This is the end piece of a prosthetic finger, from the middle joint to the fingertip; 1,500 a year.

Datum: the joint's axis; x toward the tip, y out of the finger's back.

- Joint: a 2.5 mm pivot, ground to 2.46, between two lugs that leave 9.0 mm.
- A strut, 2 mm thick with an eye of radius 2.2, curls the piece through a 2.5 mm pivot, also ground to 2.46, at (3.3, −4.8). On a straight finger its far end lies at (−30.6, 5.3), or at (−35.1, 5.3) on the longest. Its shank bows to pass under the spring.
- A torsion spring, 7 mm across and 5.9 long, lies round the joint's pivot. Its 10 mm leg presses up under this piece's back.
- Fingertip at x = 48; finger about 13 mm wide.
- A soft pad must cover the gripping side and stay on when pulled or sheared.
- 49 N at x = 42, toward the back or sideways.
- Visible, handled daily, and light.

Fork, slots and a rounded back in one small part point to casting. At 1,500 a year, investment casting in A356, aged to T6, leaves only two holes to ream before polishing and plating. Both are plugged for the plating, which could use up the pivots' 0.04 mm of play.

The joint end is 8.7 mm wide, so 0.15 mm is free on each side. Inside, a slot 6.2 mm wide takes the spring, which leaves cheeks of 1.25 mm round the pivot. Below it the slot narrows to 2.4 mm, just clear of the strut, so the strut's pivot sits in 3.15 mm of metal on each side and bends little. The strut has a lever of only 3.7 mm on the joint at worst: 49 × 42 / 3.7 is about 560 N.

Sideways load is the hard case. I estimate 170 MPa in the fork against a yield of 185, which needs a test.

For the pad I leave a narrowed neck behind the fingertip, round which it can close in a band, and a keel 3 mm wide along the gripping side that takes shear. Neither holds the pad's front against a pull, so the pad must also be bonded to the metal.

The part in build123d (millimetres):

```python
"""Long outer section."""

import functools
import math
from collections import namedtuple
from build123d import *

Bore = namedtuple("Bore", "at along d depth how blind pitch lead", defaults=("drill", False, None, 0))
COARSE = {1.6: 0.35, 2: 0.4, 2.5: 0.45, 3: 0.5}
SINK_D = 4.5  # countersink for ISO 10642 M2
POINT_ANGLE = 140
PIVOT_D = 2.5
EYE_R = 2.2
OUTER_LENGTH = {"long": 48, "short": 33}
STRUT_EYE = (3.3, -4.8)
FORK_HALF, FORK_R, SPRING_SLOT_HALF, STRUT_SLOT_HALF, BAND = 4.35, 3.1, 3.1, 1.2, (5.4, 7.2)
OUTER_NECK, NECK_END, NECK_CORNER = (-6.9, 2.7), 9.7, 2.4  # its round corners leave the pad's band 1.1 thick
KEEL_HALF, KEEL_DEPTH, KEEL_FLOOR = 1.5, 1.6, -6.5
OUTER_ROWS = [(5.4, -9.2, 4.4, 6.5), (12, -8.9, 3.9, 6.1), (22, -8.2, 3, 5.7), (29, -8.9, 2.6, 5.8), (36, -11.4, -0.2, 5.6), (42, -13.8, -3.8, 5.2)]
PAD_LINE = [(BAND[1], -0.5), (9.5, -3.6), (14, -5.2), (20, -3.4), (24.5, -1.8), (30, -3.5), (38, -7.5), (50, -12)]
SPRING_WIRE = 0.6
SPRING_R = 3.2
SPRING_LEG = 10
SPRING_DIP = 10


def turned(point, degrees, about=(0, 0)):
    c, s, x, y = math.cos(math.radians(degrees)), math.sin(math.radians(degrees)), point[0] - about[0], point[1] - about[1]
    return about[0] + x * c - y * s, about[1] + x * s + y * c


def plus(a, b):
    return tuple(p + q for p, q in zip(a, b))


def heading(a, b):
    return math.degrees(math.atan2(b[1] - a[1], b[0] - a[0]))


def outline(*corners):
    """A flat face through corners (x, y), or (x, y, radius) where they are rounded."""
    with BuildSketch() as sketch:
        area = sum(a[0] * b[1] - b[0] * a[1] for a, b in zip(corners, corners[1:] + corners[:1]))
        Polygon(*[c[:2] for c in corners][::1 if area > 0 else -1], align=None)
        for x, y, radius in [c for c in corners if len(c) == 3]:
            fillet(sketch.vertices().sort_by_distance((x, y, 0))[0], radius)
    return sketch.sketch


def bar(a, ra, b, rb):
    """Two round eyes and the web between them."""
    lean = math.degrees(math.acos((ra - rb) / math.dist(a, b)))
    rim = lambda centre, r, angle: plus(centre, turned((r, 0), heading(a, b) + angle))
    with BuildSketch() as sketch:
        with BuildLine():
            ThreePointArc(rim(a, ra, lean), rim(a, ra, 180), rim(a, ra, -lean))
            Line(rim(a, ra, -lean), rim(b, rb, -lean))
            ThreePointArc(rim(b, rb, -lean), rim(b, rb, 0), rim(b, rb, lean))
            Line(rim(b, rb, lean), rim(a, ra, lean))
        make_face()
    return sketch.sketch


def curved(points, *corners):
    """A flat face bounded by a spline through points and straight lines through corners."""
    with BuildSketch() as sketch:
        with BuildLine():
            Spline(*points)
            Polyline(points[-1], *corners, points[0])
        make_face()
    return sketch.sketch


def prism(sketch, start, end, plane=Plane.XY):
    """A sketch on a plane, drawn out from start to end along that plane's normal."""
    return Compound([Solid.extrude(plane.offset(start) * face, plane.z_dir * (end - start)) for face in sketch.faces()])


def spun(*corners):
    """A body of revolution about Z through corners (radius, z)."""
    return Solid.revolve(Plane.XZ * outline(*corners).face(), 360, Axis.Z)


def box(x, y, z):
    return Solid.make_box(x[1] - x[0], y[1] - y[0], z[1] - z[0], Plane((x[0], y[0], z[0])))


def core_size(hole):
    """A tapped hole's drill, and its depth."""
    pitch = hole.pitch or COARSE[hole.d]
    return hole.d - pitch, hole.depth + 3 * pitch


def drill(holes):
    """Sinks holes into the part that is being built. Blind ones end in the drill's point."""
    for hole in holes:
        r, deep = hole.d / 2, hole.depth
        corners = [(0, 0), (r, 0), (r, deep)]
        if hole.how == "sink":
            corners = [(0, 0), (SINK_D / 2, 0), (r, SINK_D / 2 - r), (r, deep)]
        if hole.lead:
            corners = [(0, -1), (r + hole.lead + 1, -1), (r, hole.lead), (r, deep)]
        if hole.blind and hole.how == "tap":
            r, deep = core_size(hole)[0] / 2, core_size(hole)[1]
            corners += [(r, hole.depth), (r, deep)]
        point = r / math.tan(math.radians(POINT_ANGLE / 2)) if hole.blind and hole.how != "flat" else 0
        add(Plane(hole.at, z_dir=hole.along) * spun(*corners, (0, deep + point)), mode=Mode.SUBTRACT)


def cross_hole(at, d, half, how="ream"):
    return Bore((*at, half), (0, 0, -1), d, 2 * half, how)


def even(rows, count):
    """Rows at even steps, on curves that pass through the given ones and never overshoot them."""
    steps = [math.hypot(b[0] - a[0], max(abs(v - u) for u, v in zip(a[1:5], b[1:5]))) for a, b in zip(rows, rows[1:])]
    rates = [[(v - u) / h for u, v in zip(a, b)] for a, b, h in zip(rows, rows[1:], steps)]
    slopes = [rates[0], *([2 * p * q / (p + q) if p * q > 0 else 0 for p, q in zip(a, b)] for a, b in zip(rates, rates[1:])), rates[-1]]
    out = []
    for i in range(count):
        s, k = i * sum(steps) / (count - 1), 0
        while k < len(steps) - 1 and s > steps[k]:
            s, k = s - steps[k], k + 1
        t, h = s / steps[k], steps[k]
        out.append(tuple((1 + 2 * t) * (1 - t) ** 2 * a + t * (1 - t) ** 2 * h * p + t * t * (3 - 2 * t) * b + t * t * (t - 1) * h * q
                         for a, b, p, q in zip(rows[k], rows[k + 1], slopes[k], slopes[k + 1])))
    return out


def dome(row, depth, drop=0):
    """Rows that close a limb over depth beyond row, sinking by drop on the way."""
    x, y0, y1, z0, z1 = row
    y, z, out = (y0 + y1) / 2, (z0 + z1) / 2, []
    for f in (0.97, 0.9, 0.8, 0.65, 0.5, 0.35, 0.22, 0.12):
        far = math.sqrt(1 - f * f)
        out.append((x + depth * far, y + (y0 - y) * f + drop * far, y + (y1 - y) * f + drop * far, z + (z0 - z) * f, z + (z1 - z) * f))
    return out


def level(rows):
    """Rows (x, y0, y1, half width) of a limb that is the same on both sides of Z = 0."""
    return [(x, y0, y1, -half, half) for x, y0, y1, half in rows]


def limb(rows, n=2.0, count=22):
    """A smooth solid along X through rows (x, y0, y1, z0, z1). n: 2 an ellipse, 3 a full section."""
    turns = [math.radians(45 + 15 * k) for k in range(24)]
    unit = [(math.cos(t) / (r := (abs(math.cos(t)) ** n + abs(math.sin(t)) ** n) ** (1 / n)), math.sin(t) / r) for t in turns]
    return Solid.make_loft([Wire([Edge.make_spline([Vector(x, (y0 + y1 + a * (y1 - y0)) / 2, (z0 + z1 + b * (z1 - z0)) / 2) for a, b in unit],
                                                   periodic=True, parameters=list(range(25)))]) for x, y0, y1, z0, z1 in even(rows, count)])


END = Plane.YZ


def shortened(size, x, *heights):
    """A place on the long outer section, moved to where it lies on one of this size."""
    keep = BAND[1] + 5
    share = (OUTER_LENGTH[size] - keep) / (OUTER_LENGTH["long"] - keep)
    sag = (1 - share) * max(x - 26, 0) * 0.3
    return (min(x, keep) + max(x - keep, 0) * share, *(y + sag for y in heights))


@functools.cache
def outer_skin(size):
    rows = level([(*shortened(size, x, y0, y1), half) for x, y0, y1, half in OUTER_ROWS])
    depth = OUTER_LENGTH[size] - rows[-1][0]
    return limb(rows + dome(rows[-1], depth, -0.4 * depth), 2.4, 26)


def pad_line(size, lower=0.0):
    return [shortened(size, x, y - lower) for x, y in PAD_LINE]


def outer_back(size):
    """All that lies on the metal's side of the pad's edge."""
    return prism(curved(pad_line(size), (60, 15), (BAND[1], 15)), -15, 15)


def outer_keel(size):
    """The rib that keys the pad."""
    line = pad_line(size)
    return prism(outline((NECK_END - 0.5, 0), (NECK_END - 0.5, KEEL_FLOOR), (line[5][0], KEEL_FLOOR), (line[6][0], line[6][1] - KEEL_DEPTH), (line[6][0], line[6][1] + 1.5), (line[5][0], 0)), -KEEL_HALF, KEEL_HALF)


def pad_neck():
    """The outer section's neck, round which the pad closes in a band."""
    with BuildSketch() as neck:
        with Locations((sum(OUTER_NECK) / 2, 0)):
            RectangleRounded(OUTER_NECK[1] - OUTER_NECK[0], 2 * FORK_HALF, NECK_CORNER)
    return prism(neck.sketch, -10, NECK_END, END)


def outer_fork():
    with BuildPart() as fork:
        add(pad_neck())
        split(bisect_by=END.offset(STRUT_EYE[0]))
        with BuildSketch():
            add(bar((0, 0), FORK_R, STRUT_EYE, 2.5))
            add(outline((0, 0), STRUT_EYE, (BAND[0], STRUT_EYE[1]), (BAND[0], OUTER_NECK[1]), turned((0, FORK_R), -5)))
            with Locations((BAND[0], 0)):
                Rectangle(5, 20, align=(Align.MIN, Align.CENTER), mode=Mode.SUBTRACT)
        extrude(amount=FORK_HALF, both=True)
    return fork.part


def outer_slots():
    """Room for the spring and its leg, and for the strut's eye."""
    dip = math.radians(SPRING_DIP)
    roof = [(x, (SPRING_R + SPRING_WIRE / 2) / math.cos(dip) - x * math.tan(dip)) for x in (BAND[1] + 0.1, SPRING_LEG + 1.2)]
    return [prism(outline((-20, 8), (roof[0][0], 8), *roof, (roof[1][0], 0.2), (3.8, 0.2), (3.8, -3.8, 3.7), (-20, -3.8)), -SPRING_SLOT_HALF, SPRING_SLOT_HALF),
            box((-20, STRUT_EYE[0] + EYE_R + 0.9), (-12, STRUT_EYE[1] + EYE_R + 0.6), (-STRUT_SLOT_HALF, STRUT_SLOT_HALF))]


OUTER_HOLES = [cross_hole((0, 0), PIVOT_D, FORK_HALF), cross_hole(STRUT_EYE, PIVOT_D, FORK_HALF)]


@functools.cache
def outer_solid(size):
    with BuildPart() as section:
        add(outer_skin(size))
        add(outer_back(size), mode=Mode.INTERSECT)
        add([outer_keel(size), outer_fork()])
    return section.part


size = "long"

with BuildPart() as section:
    add(outer_solid(size))
    for slot in outer_slots():
        add(slot, mode=Mode.SUBTRACT)
    drill(OUTER_HOLES)

result = section.part
```
